Carries thrust and tilt from an air cylinder's piston to the yoke outside. Datum: the piston's front face, Z towards the yoke.

- Piston: 6 mm bore, 9.1 mm long below the datum, held by an M5 nut 4.7 mm high, tightened to 2.5 N m.
- Bush bore 10.02 mm, and a lip seal for a 10 mm rod. The piston end goes through the seal first.
- Yoke: its seat lies at Z = 37.9, 10 mm round and 9.3 mm across flats, 1.2 mm deep. An M6 screw enters the rod by 13.4 mm through a 6.4 mm hole, tightened to 7 N m; the yoke is aluminium.
- Tilt: an estimated 15 N m at the yoke in hard landings, and up to 1,220 N across the piston, 5.4 mm below the datum, when it lands fully out: the middle of the bush is then only 12.3 mm from there.
- −20 to 80 °C, 1,500 a year.

Cold-drawn stainless 303 turns well and keeps a bright running face without plating. Both ends are turned, the flats are milled, and the rod is ground to 9.97 mm, which leaves 0.05 mm in the bush.

A hard landing bends it at 15,000 / 78 = 190 MPa at the flats, still to be tested. The yoke screw already squeezes that section by 5,800 / 45 = 130 MPa, so one side sees 320 MPa. The 5.97 mm pilot sees 1,220 × 5.4 / 20.9 = 315 MPa at the shoulder, if the clamped piston gives no help. The nut's pull of 2.5 kN adds 2,500 / 28 = 90 MPa, so one side sees 405 MPa. Annealed 303 yields at about 240 MPa and is too weak for either. So the bar is ordered cold-drawn, with a yield strength of at least 500 MPa, which leaves 180 MPa in hand at the flats and 95 MPa at the pilot.

The top end has flats 9 mm across, which keep it from turning under the screw. Its edge break is only 0.15 mm, so 40 mm² bear on the yoke; the screw's 5.8 kN is then 145 MPa. The M6 thread starts below a 5 mm deep counterbore, which lets the screw stretch over a greater length and hold its preload.

A long, shallow lead-in at the shoulder opens the seal's lip. The pilot stops short of the nut, and a relief ends the M5 thread.

The model, in build123d:

```python
"""Piston rod, of cold-drawn stainless 303 that yields at 500 MPa or more. Its shoulder lies on z = 0."""

from math import radians, tan
from build123d import *

STROKE = 15
CAP_T = 12
BARREL_L = 15 + STROKE
EDGE = 0.3  # edge break
LEAD = 0.4  # lead-in on the end of the pilot
DRILL_POINT = 140
M5 = (5, 0.8, 4.2)
M6 = (6, 1, 5)
SPIGOT_H = 2.7
ROD_BUSH = (10, 12, 8)  # ISO 3547
BUFFER_PROUD = 1  # the cylinder's soft end stops stand out by this
PISTON_BORE = 6
BOSS_H = 1.5
PISTON_L = BARREL_L - STROKE - 2 * (SPIGOT_H + BUFFER_PROUD)
NUT_H = 4.7
YOKE_GAP = 6
SEAT_H = 1.2  # the rod stands in a seat whose flats keep it from turning
ROD_D = ROD_BUSH[0] - 0.03  # running fit
ROD_FLATS, ROD_FLATS_L = 9, 5
ROD_END_EDGE = 0.15  # small, so that 40 mm2 of the piston rod bear on the yoke
ROD_BORE_D, ROD_BORE_H, ROD_MOUTH = 6.2, 5, 0.1  # lets the yoke screw stretch over 7.6 mm
ROD_TAP, ROD_DRILL = ROD_BORE_H + 12, ROD_BORE_H + 15
ROD_LEAD = (1, 0.35)  # at the piston end, which goes through the rod seal
RELIEF_D, RELIEF_W = 3.9, 1.2  # M5 thread relief
PILOT_D, PILOT_L = PISTON_BORE - 0.03, PISTON_L + BOSS_H - RELIEF_W - 0.2
STUD_L = PISTON_L + BOSS_H + NUT_H + M5[1]
Z_REAR = 2  # height of the cylinder's rear face
Z_BARREL = Z_REAR + CAP_T
Z_FRONT = Z_BARREL + BARREL_L
Z_FACE = Z_FRONT + CAP_T
Z_PISTON = Z_BARREL + SPIGOT_H + BUFFER_PROUD
Z_SHOULDER = Z_PISTON + PISTON_L
Z_YOKE = Z_FACE + YOKE_GAP
ROD_L = Z_YOKE + SEAT_H - Z_SHOULDER
DOWN = (Align.CENTER, Align.CENTER, Align.MAX)


def point(d):
    """Height of a drill's point."""
    return d / 2 / tan(radians(DRILL_POINT / 2))


def turned(*outline):
    """A body of revolution about z from (diameter, z) corners."""
    with BuildPart(mode=Mode.PRIVATE) as body:
        with BuildSketch(Plane.XZ):
            Polygon(*[(d / 2, z) for d, z in outline], align=None)
        revolve(axis=Axis.Z)
    return body.part


def stepped_hole(*steps, lead=EDGE, blind=False):
    """The room of a hole that runs from z = 0 down through (diameter, depth) steps, with a lead-in."""
    outline, top = [(0, 0), (steps[0][0] + 2 * lead, 0)], lead
    for d, depth in steps:
        outline += [(d, -top), (d, -depth)]
        top = depth
    return turned(*outline, (0, -top - blind * point(d)))


(run, rise), edge = ROD_LEAD, ROD_END_EDGE
stud = -PILOT_L - RELIEF_W
with BuildPart() as rod:
    add(turned((0, -STUD_L), (RELIEF_D, -STUD_L), (M5[0], (M5[0] - RELIEF_D) / 2 - STUD_L), (M5[0], stud), (RELIEF_D, stud), (RELIEF_D, -PILOT_L),
               (PILOT_D - 2 * LEAD, -PILOT_L), (PILOT_D, LEAD - PILOT_L), (PILOT_D, 0), (ROD_D - 2 * rise, 0), (ROD_D, run),
               (ROD_D, ROD_L - edge), (ROD_D - 2 * edge, ROD_L), (0, ROD_L)))
    with Locations((0, 0, ROD_L)):
        add(stepped_hole((ROD_BORE_D, ROD_BORE_H), (M6[0], ROD_TAP), (M6[2], ROD_DRILL), lead=ROD_MOUTH, blind=True), mode=Mode.SUBTRACT)
        with GridLocations(0, ROD_FLATS + ROD_D, 1, 2):
            Box(ROD_D, ROD_D, ROD_FLATS_L, align=DOWN, mode=Mode.SUBTRACT)

result = rod.part
```
